A toy robot's head sits fixed above its torso, and this part ties the two together. Heights are from the top of the torso's deck. The deck is 2.4 mm thick and falls about 1 mm toward the front beside the neck; the head's floor lies from 9.7 to 11.7 mm. Both have an opening about 13.3 mm wide and 12.3 mm front to back, split across the middle, so their halves close round the part from front and back. Between them a collar with a hole of 18.3 by 12.3 mm is lowered over it. Four leads of 0.9 mm must pass from torso to head without being threaded. The head must not turn, and must stay on under a pull of 90 N. Indoor use; 100,000 a year.

The openings close from the sides, so the part can be a rectangular post with a groove for each floor. The rectangle stops the head from turning. I mould it in ABS, pulled front to back; the grooves and the lead channel then open along the pull and need no side cores.

The post is 13 mm wide in the grooves and 18 mm elsewhere, which passes the collar. The lower groove is 3.5 mm high for a 2.4 mm deck, because the deck slopes. The upper one is 2.35 mm for a 2 mm floor.

A channel about 9 mm wide is open at the back, so the leads are laid in. It leaves 2 mm walls at these two grooves, but would leave 4.5 mm between them, over a height of 9.3 mm. That is too thick for ABS beside walls of 2 mm: it would sink, and take about five times as long to cool. So each side has a third groove, 2.5 mm deep and from 2.3 to 7.6 mm above the deck. It leaves 2 mm there too, and opens along the pull like the others.

The end flanges are 2 mm thick and 12 mm deep. At 90 N each side takes 45 N at about 1.4 mm from its root: 63 N·mm on a section of 8 mm³, or 8 MPa. The 2 mm wall beside all three grooves bears more. The lever to its middle is 2.4 mm: 108 N·mm on 8 mm³ gives 13.5 MPa, and 45 N on 24 mm² adds 1.9 MPa. ABS yields at about 40 MPa, so these 15 MPa are safe.

The model, in CadQuery:

```python
"""Neck. A channel, open at the back for the head's wires; its flanges lie in the head and under the torso's deck.

z is the height above the floor on which the toy stands, so the top of the deck is at z = 285; the front is toward -y.
"""

import cadquery as cq

WALL = 2.4  # of the shells
DRAFT = 1.0
DECK_Z = 285
CHIN_Z = 294.7
NECK_HALF, NECK_FLANGE = (6.5, 6), 9

half, deep = NECK_HALF
low, seat, high = DECK_Z - WALL - 0.8, DECK_Z + 0.3, CHIN_Z + 2.25
middle = (low + high) / 2

# Between the grooves for deck and head, a third one keeps the walls at 2
flanges = (
    cq.Workplane("XZ", origin=(0, deep, 0))
    .pushPoints([(0, z + 1) for z in (low - 2, seat, CHIN_Z - 2.1, high)])
    .rect(2 * NECK_FLANGE, 2)
    .extrude(2 * deep, taper=0.6)
)

# The core ends halfway into the outer flanges
core = (
    cq.Workplane("XZ", origin=(0, deep, middle))
    .rect(2 * half, high - low + 2)
    .extrude(2 * deep, taper=0.6)
)

channel = (
    cq.Workplane("XZ", origin=(0, deep + 1, middle))
    .rect(2 * (half - 2), high - low + 10)
    .extrude(2 * deep - 1, taper=DRAFT)
)

result = core.union(flanges).cut(channel).clean()
```
